- Rear cover over a servo motor's encoder, with the signal socket. IP65, coolant splash.
- Datum: the encoder base's rear face, z = 0, rear positive; x across, y up.
- Base outline: cross shape, 87 mm across flats, arms 55 mm wide. A round rim, 75.1 mm, stands on it to z = 8.
- Four M3 x 10 screws at (±22.5, ±38.5), with 1 mm sealing washers 6.3 mm wide, into 5 mm of thread.
- Soft gasket 1.5 mm thick, to be squeezed to 1.15 mm.
- To clear: screw heads at (±37, ±21), up to z = 4; a 67 mm circuit board with plugs, up to z = 20.8.
- 15-pin D socket facing rearward at (0, -10): flange 39.2 x 12.5 mm, 10 mm deep, fixed by two M3 posts 33.3 mm apart. A loop of cable lies in front of it.
- Room: up to z = 70. 20,000 a year.

Only the socket and its cable need the full depth, so the cap rises in three steps: a thin plate on the gasket, an 80 mm drum over the board, and a hood low at the rear. Its end lies 48.65 mm behind the base.

Glass-filled PBT stands coolant and keeps its size. The wall is 2.2 mm almost throughout, with 1° of draft on most sides; the hood's underside slopes by 11°. Where the hood meets the drum, the radius is 1.1 mm outside and 3.3 mm inside, one wall apart, so no thin notch is left there.

If the screws alone squeezed the soft gasket, its thickness would depend on the fitter. Four feet, 5.5 mm wide and 1.15 mm high, pass through it and stand on the base. The screws can then be tightened firmly. The upper two sink into wells above the feet; at the lower two the plate is only a lip 3.2 mm thick, and their heads stand 3.2 mm proud of it.

The drum's inside fits over the base's rim and centres the cap. The two posts' seats are sunk 1 mm and open into the socket's window, which avoids a sliver of plastic between them.

CAD program (FreeCAD, mm):

```python
"""Cap. Its z = 0 is the plate's underside on the squeezed gasket, 1.15 mm behind the base's rear face."""

import math
import FreeCAD as App
import Part
from FreeCAD import Vector

FLANGE = 90
BODY = 87
LOBE = 55
LOBE_R = 3
FLUTE_R = 8
CAST_R = 1
M3_CLEAR = 3.4
GASKET_SQUEEZED = 1.15
CAP_PLATE, CAP_DRUM_Z, CAP_L = 8, 26, 47.5
CAP_LIP, CAP_LIP_Y = 3.2, -32  # below this height the plate is only a lip, which its screws and gasket need
CAP_DRUM_D, CAP_HOOD_D = 80, 79
CAP_HOOD_TOP, CAP_HOOD_BOTTOM, CAP_HOOD_SLOPE = 0, -25, 11
CAP_EDGE_R, CAP_ROOT_R = 1.5, 0.6
CAP_WALL, CAP_DRAFT = 2.2, 1
CAP_HOOD_ROOT_R = CAP_WALL / 2  # where the hood stands on the drum; one wall more on the inside
CAP_SCREW_AT, CAP_SCREW_SEAT, CAP_HEAD_HOLE = (22.5, 38.5), 2.4, 6.8
CAP_BOSS, CAP_FOOT = 10.2, 5.5  # the feet seat on the base through the gasket, and set its squeeze
DSUB_Y = -10  # DA-15 to IEC 60807
DSUB_SHELL = (26.2, 9.2, 6)
DSUB_SCREWS = 33.3
DSUB_PLAY = 0.3
POST_SEAT_D = 7
POST_SUNK = 1


def corners(x, y):
    return [(x, y), (-x, y), (-x, -y), (x, -y)]


CAP_SCREWS = corners(*CAP_SCREW_AT)
DSUB_HOLES = [(side * DSUB_SCREWS / 2, DSUB_Y) for side in (1, -1)]


def narrowing(height, angle=CAP_DRAFT):
    """How far a drafted side moves in over this height."""
    return abs(height) * math.tan(math.radians(angle))


def drafted_pin(diameter, start, end):
    """A round pin from height start to height end, narrowing by the draft angle on the way."""
    radius = diameter / 2
    pin = Part.makeCone(radius, radius - narrowing(end - start), abs(end - start),
                        Vector(0, 0, start), Vector(0, 0, end - start))
    return pin.rotated(Vector(0, 0, 0), Vector(0, 0, 1), 90)  # keeps the seam away from the hood's sides


def block_across(points):
    """A block over the whole width, with these (y, z) corners."""
    section = [Vector(-FAR / 2, y, z) for y, z in points]
    return Part.Face(Part.makePolygon(section + section[:1])).extrude(Vector(FAR, 0, 0))


def rounded_wire(points, z):
    """A closed outline at height z with (x, y, radius) corners."""
    places = [Vector(x, y, z) for x, y, _ in points]
    arcs = []
    for i, (_, _, radius) in enumerate(points):
        corner = places[i]
        back = (places[i - 1] - corner).normalize()
        ahead = (places[(i + 1) % len(places)] - corner).normalize()
        half = back.getAngle(ahead) / 2
        middle = (back + ahead).normalize()
        reach = radius / math.tan(half)
        arcs.append((corner + back * reach,
                     corner + middle * (radius / math.sin(half) - radius),
                     corner + ahead * reach))
    edges = []
    for i, arc in enumerate(arcs):
        edges.append(Part.Arc(*arc).toShape())
        edges.append(Part.LineSegment(arc[2], arcs[(i + 1) % len(arcs)][0]).toShape())
    return Part.Wire(edges)


def middle_of(edge):
    return sum(edge.ParameterRange) / 2


def edges_at(shape, z):
    found = []
    for edge in shape.Edges:
        first, last = edge.ParameterRange
        if all(abs(edge.valueAt(t).z - z) < 1e-4 for t in (first, (first + last) / 2, last)):
            found.append(edge)
    return found


def rounded_at(solid, z, radius):
    return solid.makeFillet(radius, edges_at(solid, z))


def coved(part, *heights, radius):
    """Rounds the inside corners at these heights: the edges that have metal on three of their four sides."""
    solid = part.Solids[0]
    for z in heights:
        inside = []
        for edge in edges_at(solid, z):
            middle = edge.valueAt(middle_of(edge))
            across = edge.tangentAt(middle_of(edge)).cross(Vector(0, 0, 1))
            if sum(solid.isInside(middle + across * a + Vector(0, 0, b), 1e-6, False) for a, b in corners(0.1, 0.1)) == 3:
                inside.append(edge)
        solid = solid.makeFillet(radius, inside).Solids[0]
    return solid


def body_outline(grow, z, drawn_in=0):
    """The body's section at height z, grown all round, then drawn in by the draft."""
    far = BODY / 2 + grow - drawn_in
    near = LOBE / 2 + grow - drawn_in
    lobe_r = max(LOBE_R + grow, CAST_R) - drawn_in
    flute_r = FLUTE_R - grow + drawn_in
    return rounded_wire([
        (far, -near, lobe_r), (far, near, lobe_r), (near, near, flute_r),
        (near, far, lobe_r), (-near, far, lobe_r), (-near, near, flute_r),
        (-far, near, lobe_r), (-far, -near, lobe_r), (-near, -near, flute_r),
        (-near, -far, lobe_r), (near, -far, lobe_r), (near, -near, flute_r),
    ], z)


FAR = FLANGE  # a radius outside of everything


def cap_body(inset):
    """The cap's outside, or with an inset its inside: plate, drum, and the hood low at the rear."""
    edge_r = CAP_EDGE_R - inset / 3
    root = CAP_DRUM_Z - 2 * CAP_WALL
    hood_end = CAP_L - inset
    hood_top, hood_bottom = CAP_HOOD_TOP - inset, CAP_HOOD_BOTTOM + inset
    hood = drafted_pin(CAP_HOOD_D - 2 * inset, root, hood_end).common(block_across([
        (hood_bottom, root),
        (hood_top, root),
        (hood_top - narrowing(hood_end - root), hood_end),
        (hood_bottom + narrowing(hood_end - root, CAP_HOOD_SLOPE), hood_end),
    ])).Solids[0]
    hood = hood.makeFillet(2 * edge_r, [edge for edge in hood.Edges if abs(edge.tangentAt(middle_of(edge)).z) > 0.5])
    hood = rounded_at(hood, hood_end, edge_r)

    plate_end = CAP_PLATE - inset
    plate = Part.makeLoft([body_outline(-inset, 0), body_outline(-inset, plate_end, narrowing(plate_end))], True, True)
    plate = rounded_at(plate, plate_end, edge_r)
    lip, lip_y = CAP_LIP - inset, CAP_LIP_Y + inset
    below = block_across([
        (-FAR, lip),
        (lip_y - narrowing(CAP_PLATE - lip), lip),
        (lip_y, CAP_PLATE),
        (-FAR, CAP_PLATE),
    ])

    drum_end = CAP_DRUM_Z - inset
    drum = rounded_at(drafted_pin(CAP_DRUM_D - 2 * inset, 0, drum_end), drum_end, edge_r)

    body = plate.cut(below).fuse(drum).removeSplitter()
    body = body.fuse(hood).removeSplitter().Solids[0]
    flanks = [face for face in body.Faces if face.BoundBox.ZMin < drum_end + edge_r < face.BoundBox.ZMax]
    return body.makeFillet(
        CAP_HOOD_ROOT_R + inset,
        [edge for face in flanks for edge in face.Edges if edge.BoundBox.ZMax < drum_end + edge_r],
    )


def dsub_outline(grow, z):
    width, height, _ = DSUB_SHELL
    wide = (width + 2 * grow + 0.8) / 2
    high = (height + 2 * grow) / 2
    narrow = wide - 2 * high / math.tan(math.radians(80))
    radius = 2.5 + grow
    return rounded_wire([
        (-narrow, DSUB_Y - high, radius),
        (narrow, DSUB_Y - high, radius),
        (wide, DSUB_Y + high, radius),
        (-wide, DSUB_Y + high, radius),
    ], z)


def post_seats(radius, z):
    """The outline of both post seats, which open into the socket's window."""
    x = DSUB_SCREWS / 2
    low, high = DSUB_Y - radius, DSUB_Y + radius
    return Part.Wire([
        Part.Arc(Vector(x, low, z), Vector(x + radius, DSUB_Y, z), Vector(x, high, z)).toShape(),
        Part.LineSegment(Vector(x, high, z), Vector(-x, high, z)).toShape(),
        Part.Arc(Vector(-x, high, z), Vector(-x - radius, DSUB_Y, z), Vector(-x, low, z)).toShape(),
        Part.LineSegment(Vector(-x, low, z), Vector(x, low, z)).toShape(),
    ])


def make_cap():
    cap = coved(cap_body(0), CAP_PLATE, CAP_LIP, radius=CAP_ROOT_R)
    cavity = cap_body(CAP_WALL)
    for x, y in CAP_SCREWS:
        cavity = cavity.cut(drafted_pin(CAP_BOSS, CAP_PLATE, 0).translated(Vector(x, y, 0)))
    cap = cap.cut(cavity)
    for x, y in CAP_SCREWS:
        cap = cap.fuse(drafted_pin(CAP_FOOT, 0, -GASKET_SQUEEZED).translated(Vector(x, y, 0)))
        cap = cap.cut(drafted_pin(CAP_HEAD_HOLE, CAP_PLATE, CAP_SCREW_SEAT).translated(Vector(x, y, 0)))
    cap = cap.cut(Part.makeLoft([
        post_seats(POST_SEAT_D / 2, CAP_L),
        post_seats(POST_SEAT_D / 2 - narrowing(POST_SUNK), CAP_L - POST_SUNK),
    ], True, True))
    depth = CAP_SCREW_SEAT + GASKET_SQUEEZED
    for holes, z in ((CAP_SCREWS, CAP_SCREW_SEAT), (DSUB_HOLES, CAP_L)):
        for x, y in holes:
            cap = cap.cut(Part.makeCylinder(M3_CLEAR / 2, depth, Vector(x, y, z - depth)))
    cap = cap.cut(Part.Face(dsub_outline(DSUB_PLAY, CAP_L)).extrude(Vector(0, 0, -CAP_WALL)))
    return cap.removeSplitter()


result = make_cap()
Part.show(result)
```
